The tether of an underwater vehicle is shackled to this piece, so that a snatch of 800 N, pulling aft and about 11.5° upwards, never reaches the cable's plugs. It fixes under a 12 mm plastic deck through M6 holes 15 and 45 mm ahead of the deck's after edge, 22 mm to each side of the centre line. The shackle has a 12 mm upright pin, and its upper jaw, up to 16 mm in radius, must clear the deck's edge. The water is salt, and 30 are made a year.

Nearly all of the pull lies in the plane of the deck, so a flat plate does the work with no bend or weld. I have it laser-cut from 5 mm 316, tumbled to take off the sharp edges, and passivated.

The hole is 14 mm for the 12 mm pin, and lies 17 mm behind the deck's edge to clear the shackle's jaw. Round it the metal is at its thinnest 10 x 5 mm on each side, which 800 N loads to about 8 MPa. The upward part, 160 N at 17 mm, bends the plate over the deck's edge with about 8 MPa. If the vehicle were lifted straight up with the full 800 N, that would be 42 MPa, still far below yield.

The plate is 80 mm wide under the deck and spreads the pull over all four screws. It lies below the deck, so an upward pull bears on the deck's edge, and the screws only take the prying, about 90 N among the four. It narrows to a 17 mm radius round the hole.

CAD program (build123d, mm):

```python
"""Tow eye. The tether's mesh grip is shackled here.

x points forward from the vehicle's middle, so the deck's after edge is at x = -295. The top face, z = 5, lies against the deck.
"""

from build123d import *

SIDES = (-1, 1)
CLEAR = {2: 2.4, 2.5: 2.9, 3: 3.4, 4: 4.5, 5: 5.5, 6: 6.6}
TOW_X, TOW_T, TOW_HOLE, TOW_R, TOW_FRONT, TOW_HALF, TOW_BOLT_XS, TOW_BOLT_Y = -312, 5, 14, 17, -238, 40, (-250, -280), 22
DOWN = (Align.CENTER, Align.CENTER, Align.MAX)


def level(points, z):
    return [Pos(x, y, z) for x, y in points]


def holes(places, d, depth):
    with Locations(*places):
        Cylinder(d / 2, depth, align=DOWN, mode=Mode.SUBTRACT)


def rounded(points):
    """An outline through corners (x, y, radius)."""
    with BuildSketch() as shape:
        Polygon(*[p[:2] for p in points], align=None)
        for x, y, r in points:
            if r:
                fillet(shape.vertices().sort_by_distance((x, y, 0))[0], r)
    face = shape.sketch.faces()[0]
    return face if face.normal_at().Z > 0 else -face


TOW_BOLTS = [(x, s * TOW_BOLT_Y) for x in TOW_BOLT_XS for s in SIDES]

tip = TOW_X - TOW_R * 2 ** 0.5
with BuildPart() as eye:
    extrude(rounded([(TOW_FRONT, -TOW_HALF, 8), (TOW_FRONT, TOW_HALF, 8), (tip + TOW_HALF, TOW_HALF, 20), (tip, 0, TOW_R), (tip + TOW_HALF, -TOW_HALF, 20)]), amount=TOW_T)
    holes([Pos(TOW_X, 0, TOW_T)], TOW_HOLE, TOW_T)
    holes(level(TOW_BOLTS, TOW_T), CLEAR[6], TOW_T)

result = eye.part
```
